The front ring of a tilting garden spotlight clamps the window's seal and guards the hot glass. Heights are from its joint with the housing, a flat flange 97 mm across and 5.5 mm thick, with four M4 through-tapped holes on an 85 mm circle; two of them lie on a line parallel to the tilt axis. The screws are countersunk, M4 × 12. The seal, 75.6 mm across, starts 5.5 mm below the joint, stands 12.5 mm tall with its glass in, and must be squeezed by 2 mm; the glass then tops out at 4.2 mm. An 8 mm rod must not reach the glass, at least 60% of the window must stay open, and people to the left and right of the beam should see less glare. Keep it under 110 mm across. It stands in rain and sun, and 50,000 are made a year.

Ring and guard are one aluminium A380 die casting, drawn along the beam without slides, then tumbled and powder coated.

The ring stops hard on the flange, so its recess sets the squeeze: 12.5 − 2 − 5.5 = 5 mm deep. The window is 60 mm across.

Eight slats at 8.4 mm pitch taper with 2° of draft from 2.1 to 1.3 mm. The gaps are 6.3 to 7.1 mm, which stops the rod and leaves about 78% open. A crossed grid of the same bars would leave about 61%, with no margin. The slats run square to the tilt axis, so they shade to the left and right. They are about 4.5 mm deep and arch to 17 mm above the joint, clear of the glass.

Countersinks put the screw heads' tops 5.6 mm up, so 6.4 mm of screw passes the joint and fills the 5.5 mm flange. Four pockets, 3 mm deep, lighten the ring between the screws. The outside is 98 mm.

The model, in FreeCAD:

```python
"""Bezel."""

import FreeCAD as App
import Part
from FreeCAD import Vector
from math import asin, cos, radians, sin, tan

FACE_D = 98
DRAFT = 2
FLANGE_Z = 76
SEAT_D = 76
SEAT_DEPTH = 5.5
SEAT_Z = FLANGE_Z - SEAT_DEPTH
BEZEL_RIM, BEZEL_H, BEZEL_EDGE = 6, 7, 1.5
WINDOW_D = 60
SCREWS, SCREW_R = 4, 42.5
SINK_D, SINK_Z = 8.4, 5.6
SCREW_HOLE = 4.5
SLATS, SLAT_PITCH, SLAT_T, SLAT_DRAFT, SLAT_EDGE = 8, 8.4, 2.1, 2, 0.5
GRILLE_D, GRILLE_END, GRILLE_H, SLAT_DEPTH = 71, 9.5, 17, 4.5
RELIEF_W, RELIEF_DEPTH, RELIEF_ARC = 5, 3, 60  # lightening pockets between the screws
LENS_T = 3
FOOT_T = 8.5
LIP_T = 1
FOOT_SQUEEZE, LIP_SQUEEZE = 1.8, 0.2  # 21% in all; 15 to 27% at the limits of glass, gasket, seat and bezel
LENS_Z = SEAT_Z + FOOT_T - FOOT_SQUEEZE
LENS_RECESS = LENS_Z + LENS_T + LIP_T - LIP_SQUEEZE - FLANGE_Z
SLOPE = tan(radians(DRAFT))
ORIGIN, Z_AXIS = Vector(0, 0, 0), Vector(0, 0, 1)
SCREW_ANGLES = [radians(360 / SCREWS * i) for i in range(SCREWS)]
FACE_HOLES = [Vector(SCREW_R * cos(a), SCREW_R * sin(a), 0) for a in SCREW_ANGLES]


def half_section(*corners):
    """A section to revolve about z, through corners (r, z) or (r, z, fillet radius); the last corner is sharp."""
    points = [Vector(0, c[0], c[1]) for c in corners]
    edges = []
    last = points[-1]
    for i, corner in enumerate(corners):
        point = points[i]
        if len(corner) == 2:
            edges.append(Part.LineSegment(last, point).toShape())
            last = point
            continue
        radius = corner[2]
        before = (points[i - 1] - point).normalize()
        after = (points[i + 1] - point).normalize()
        half = before.getAngle(after) / 2
        start = point + before * (radius / tan(half))
        middle = point + (before + after).normalize() * (radius / sin(half) - radius)
        end = point + after * (radius / tan(half))
        edges.append(Part.LineSegment(last, start).toShape())
        edges.append(Part.Arc(start, middle, end).toShape())
        last = end
    return Part.Face(Part.Wire(edges))


def bezel_room():
    """The lens recess, the window and the dome under the slats."""
    room = half_section((0, 0), (SEAT_D / 2 + 0.3, 0), (SEAT_D / 2, LENS_RECESS, 0.8), (WINDOW_D / 2 + 0.3, LENS_RECESS),
                        (WINDOW_D / 2, BEZEL_H), (0, BEZEL_H)).revolve(ORIGIN, Z_AXIS, 360)
    return room.fuse(dome(WINDOW_D, BEZEL_H, GRILLE_H - SLAT_DEPTH).revolve(ORIGIN, Z_AXIS, 360))


def dome(d, z, top):
    """Half section of a ball's cap that is d across at height z."""
    radius = ((d / 2) ** 2 + (top - z) ** 2) / (2 * (top - z))
    half = asin(d / 2 / radius) / 2
    peak, rim, centre = Vector(0, 0, top), Vector(0, d / 2, z), Vector(0, 0, z)
    middle = Vector(0, radius * sin(half), top - radius + radius * cos(half))
    return Part.Face(Part.Wire([
        Part.Arc(peak, middle, rim).toShape(),
        Part.LineSegment(rim, centre).toShape(),
        Part.LineSegment(centre, peak).toShape(),
    ]))


def bezel_grille():
    """Parallel slats, trimmed to a dome."""
    outline = half_section((0, BEZEL_RIM), (GRILLE_D / 2 + 0.6, BEZEL_RIM), (GRILLE_D / 2, GRILLE_END),
                           (0, GRILLE_END)).revolve(ORIGIN, Z_AXIS, 360)
    outline = outline.fuse(dome(GRILLE_D, GRILLE_END, GRILLE_H).revolve(ORIGIN, Z_AXIS, 360))
    foot = SLAT_T / 2
    top = foot - (GRILLE_H - BEZEL_RIM) * tan(radians(SLAT_DRAFT))
    slats = []
    for i in range(SLATS):
        x = (i - (SLATS - 1) / 2) * SLAT_PITCH
        corners = [(x - foot, BEZEL_RIM), (x + foot, BEZEL_RIM), (x + top, GRILLE_H), (x - top, GRILLE_H)]
        points = [Vector(px, -GRILLE_D, pz) for px, pz in corners]
        section = Part.Face(Part.makePolygon(points + points[:1]))
        slats.append(section.extrude(Vector(0, 2 * GRILLE_D, 0)))
    grille = Part.makeCompound(slats).common(outline)
    flanks = [f for f in grille.Faces if isinstance(f.Surface, Part.Plane) and f.CenterOfMass.z > BEZEL_RIM + 0.01]
    edges = [e for f in flanks for e in f.Edges if e.CenterOfMass.z > BEZEL_RIM + 0.01]
    return grille.makeFillet(SLAT_EDGE, edges)


def bezel_reliefs():
    """Pockets in the underside that keep the ring's wall even"""
    middle = (SEAT_D + FACE_D) / 4
    foot = RELIEF_W / 2
    top = foot - RELIEF_DEPTH * tan(radians(10))
    arc = half_section((middle - foot, 0), (middle + foot, 0), (middle + top, RELIEF_DEPTH),
                       (middle - top, RELIEF_DEPTH)).revolve(ORIGIN, Z_AXIS, RELIEF_ARC)
    end = half_section((0, 0), (foot, 0), (top, RELIEF_DEPTH), (0, RELIEF_DEPTH)).revolve(ORIGIN, Z_AXIS, 180)
    relief = (
        arc
        .fuse(end.rotated(ORIGIN, Z_AXIS, 180).translated(Vector(0, middle, 0)))
        .fuse(end.translated(Vector(0, middle, 0)).rotated(ORIGIN, Z_AXIS, RELIEF_ARC))
        .removeSplitter()
    )
    start = 180 / SCREWS - RELIEF_ARC / 2
    return [relief.rotated(ORIGIN, Z_AXIS, start + 360 / SCREWS * i) for i in range(SCREWS)]


def bezel_ring():
    """The ring with its cored, countersunk holes."""
    ring = half_section((WINDOW_D / 2, 0), (FACE_D / 2, 0), (FACE_D / 2 - BEZEL_RIM * SLOPE, BEZEL_RIM, BEZEL_EDGE),
                        (WINDOW_D / 2, BEZEL_H)).revolve(ORIGIN, Z_AXIS, 360)
    core = Part.makeCone(SCREW_HOLE / 2, SCREW_HOLE / 2 + SINK_Z * SLOPE, SINK_Z)
    sink = half_section((0, SINK_Z - SINK_D / 2), (SINK_D / 2, SINK_Z), (SINK_D / 2, BEZEL_H),
                        (0, BEZEL_H)).revolve(ORIGIN, Z_AXIS, 360)
    hole = core.fuse(sink)
    return ring.cut([hole.translated(place) for place in FACE_HOLES])


result = bezel_ring().fuse(bezel_grille()).cut(bezel_room()).cut(bezel_reliefs()).removeSplitter()
Part.show(result)
```
